- Closes a servo motor's rear end and carries the rotor's floating bearing and the angle sensor.
- Datum: the face on the motor housing; plus is into the motor.
- Housing: bore 64 for the first 4.5 mm, 62 from there to +36 and 64 again beyond, outline 74 square with 7.5 bevels, 139 long. M4 tie screws 150 long at (±29, ±29) need 8 mm of thread in the far shield.
- Bearing 32 x 10 at +11 to +21, with a 1.6 mm spring behind it. Load: 160 N.
- Sensor: 37 diameter, from -9 to +7, turned to adjust, then clamped by three M3 screws with 9 mm washers on a 21.3 radius.
- Cover: bore 53, four M3 on a 63 circle.
- An earth lead with its ring tag, 5.5 wide, and a sensor plug of 4.6 x 3.6 pass through; an M3 earth screw is needed behind.
- Phase leads circle the bearing from +12 on, outside a radius of 21.
- Coolant spray. Quantity: 400 a year.

Bearing, housing and sensor must share an axis, so this is a turned part: 6061-T6 from a slug, with spigot and bearing seat in one chucking. Only the flats, face groove and holes are milled.

The plate is 7 mm thick. Tie-screw heads sink 4 mm and leave 3 mm under them, which gives the 8 mm of thread at the far end. A 63.96 mm spigot with an O-ring groove enters the housing. From it a hub of 39 mm carries the bearing, slim enough for the phase leads to pass round. Its seat is 11.6 mm deep, for bearing and spring.

Behind, a 52.96 mm pilot centres the cover and ends at -8.8. The sensor stands 0.2 mm proud of it, so the washers clamp the sensor first. An O-ring groove lies inside the cover's screws, and those threads are blind, so neither lets water in. Two 6 mm holes beside the hub pass the earth lead and the plug, whose diagonal is 5.8 mm.

The part in build123d (millimetres):

```python
"""Rear shield, with z = 0 on the motor housing's face and +Z into the motor.

Names that begin with X_ are stations from the motor's front mounting face. The resolver is the angle sensor.
"""

import math
from collections import namedtuple
from build123d import *

EDGE = 0.5  # lead-in on every seat, spigot and shaft step
SPIGOT_UNDER = 0.04  # inside the motor
PITCH = {3: 0.5, 4: 0.7, 5: 0.8, 6: 1, 8: 1.25}
CLEAR = {3: 3.4, 4: 4.5, 6: 6.6, 8: 9}
COUNTERBORE = {3: 6, 4: 7.5, 6: 11}
Bearing = namedtuple("Bearing", "d outside width")
B6201 = Bearing(12, 32, 10)
Ring = namedtuple("Ring", "bore cord groove_w groove_depth")  # O-rings, squeezed by a fifth
SHIELD_RING = Ring(61, 1.5, 2, 1.2)
COVER_RING = Ring(54, 1.5, 2, 1.2)
WAVE_HIGH = 1.6
MOTOR_W, BEVEL = 74, 7.5
ROUND_T = 9
NECK_L = 18
HOUSING_L = 139
REAR_SHIELD_T = 7
X_HOUSING_FRONT = -ROUND_T - NECK_L
X_HOUSING = X_HOUSING_FRONT - HOUSING_L
X_REAR_COVER = X_HOUSING - REAR_SHIELD_T
TIE_AT = 29
TIE_SUNK = 4
STATOR_D = 64
SHIELD_SPIGOT_L = 4
X_REAR_BEARING = -155
SMALL_THREAD, REAR_COVER_THREAD = 7, 4.5  # depths of the M3 threads
RESOLVER_D = 37
RESOLVER_L = 16
PILOT_D, PILOT_L, RESOLVER_PROUD = 53, 1.8, 0.2  # the resolver stands proud of the pilot, so that the washers clamp it
X_PILOT = X_REAR_COVER - PILOT_L
X_RESOLVER = X_PILOT - RESOLVER_PROUD
HUB_FOOT_D, HUB_D, HUB_HOLE_D, LEAD_HOLE_D = 54, 39, 26, 6  # the resolver's plug and the earth tag each pass a lead hole


def polar(radius, *angles):
    return [(radius * math.cos(math.radians(a)), radius * math.sin(math.radians(a))) for a in angles]


def steps_from(station, *steps):
    """Steps of (diameter, station where it ends), measured from a piece's own origin."""
    return [(d, round(end - station, 3)) for d, end in steps]


CORNERS = (45, 135, 225, 315)
TIE_SCREWS = polar(TIE_AT * math.sqrt(2), *CORNERS)
REAR_COVER_SCREWS = polar(31.5, 0, 90, 180, 270)
CLAMP_SCREWS, LEAD_HOLES, EARTH_SCREW = polar(21.3, 90, 210, 330), polar(22.55, 120, 60), polar(22.4, 170)
REAR_END = Rot(180, 0, 0)
SHIELD_SPIGOT_D = STATOR_D - SPIGOT_UNDER
SHIELD_GROOVE_D = STATOR_D - 2 * SHIELD_RING.groove_depth
RING_FROM_FACE = 0.6  # land between a shield's face and its O-ring groove
MOTOR_CORNER_D = 96  # the round that the bevelled square is milled from
X_WAVE = X_REAR_BEARING - WAVE_HIGH
REAR_SHIELD_STEPS = steps_from(X_HOUSING, (PILOT_D - SPIGOT_UNDER, X_REAR_COVER), (MOTOR_CORNER_D, X_HOUSING), (SHIELD_SPIGOT_D, X_HOUSING + SHIELD_SPIGOT_L),
                               (HUB_FOOT_D, X_WAVE), (HUB_D, X_REAR_BEARING + B6201.width))
REAR_SHIELD_BORE = steps_from(X_HOUSING, (RESOLVER_D, X_RESOLVER + RESOLVER_L), (HUB_HOLE_D, X_WAVE), (B6201.outside, X_REAR_BEARING + B6201.width))
REAR_SHIELD_GROOVE = (SHIELD_GROOVE_D, RING_FROM_FACE, SHIELD_RING.groove_w)


def contour(start, steps, side=1, edge=EDGE):
    """Points (radius, z) along a turned outside (side 1) or bore (side -1), with its outer corners chamfered."""
    radii = [-side * math.inf, *(d / 2 for d, _ in steps), -side * math.inf]
    points = []
    for before, r, after, (_, end) in zip(radii, radii[1:], radii[2:], steps):
        first, last = (min(edge, max(side * (r - other), 0)) for other in (before, after))
        points += [(r - side * first, start), (r, start + first), (r, end - last), (r - side * last, end)]
        start = end
    return [p for p, q in zip(points, [None, *points]) if q is None or math.dist(p, q) > 1e-6]


def half_section(outside, bore=None):
    """The face between a contour and a bore, or the axis, to be revolved."""
    inside = bore or [(0, outside[0][1]), (0, outside[-1][1])]
    points = [*outside, *reversed(inside)]
    with BuildSketch(Plane.XZ) as section:
        with BuildLine():
            Polyline(*[p for p, q in zip(points, [points[-1], *points]) if math.dist(p, q) > 1e-6], close=True)
        make_face()
    return section.sketch


def groove_section(groove, to_d):
    """A groove (root diameter, start, width) that is open toward the diameter to_d."""
    root, start, width = groove
    return half_section([(root / 2, start), (root / 2, start + width)], [(to_d / 2, start), (to_d / 2, start + width)])


def face_groove_section(ring):
    """An O-ring's groove in a face at z = 0 that looks along +Z."""
    middle = ring.bore + ring.cord
    return groove_section((middle - ring.groove_w, -ring.groove_depth, ring.groove_depth), middle + ring.groove_w)


def bevelled(width, height, bevel, up=0):
    with BuildSketch() as outline:
        with Locations((0, up)):
            Rectangle(width, height)
        chamfer(outline.vertices(), bevel)
    return outline.sketch


def drill_point(d):
    return d / 2 * math.tan(math.radians(20))


def drilled(d, depth):
    """A blind hole down from z = 0."""
    with BuildPart() as hole:
        revolve(half_section([(0, -depth - drill_point(d)), (d / 2, -depth), (d / 2, 0)]), Axis.Z)
    return hole.part


def core_depth(d, depth):
    return depth + 3 * PITCH[d]


def tapped(d, depth):
    """A blind thread down from z = 0, with its core hole."""
    with BuildPart() as hole:
        add(drilled(round(d - PITCH[d], 1), core_depth(d, depth)))
        Cylinder(d / 2, depth, align=(Align.CENTER, Align.CENTER, Align.MAX))
    return hole.part


def from_rear(points, z):
    return [Location((x, y, z), (180, 0, 0)) for x, y in points]


rear = X_PILOT - X_HOUSING
with BuildPart() as shield:
    revolve(half_section(contour(rear, REAR_SHIELD_STEPS), contour(rear, REAR_SHIELD_BORE, -1)), Axis.Z)
    extrude(bevelled(MOTOR_W, MOTOR_W, BEVEL), 40, both=True, mode=Mode.INTERSECT)
    revolve(groove_section(REAR_SHIELD_GROOVE, STATOR_D + 1), Axis.Z, mode=Mode.SUBTRACT)
    revolve(Pos(Z=-REAR_SHIELD_T) * REAR_END * face_groove_section(COVER_RING), Axis.Z, mode=Mode.SUBTRACT)  # inside the cover's screws
    with Locations(*from_rear(TIE_SCREWS, -REAR_SHIELD_T)):
        CounterBoreHole(CLEAR[4] / 2, COUNTERBORE[4] / 2, TIE_SUNK)
    with Locations(*from_rear(REAR_COVER_SCREWS, -REAR_SHIELD_T)):
        add(tapped(3, REAR_COVER_THREAD), mode=Mode.SUBTRACT)
    with Locations(*from_rear(CLAMP_SCREWS + EARTH_SCREW, rear)):
        add(tapped(3, SMALL_THREAD), mode=Mode.SUBTRACT)
    with Locations(*LEAD_HOLES):
        Hole(LEAD_HOLE_D / 2)

result = shield.part
```
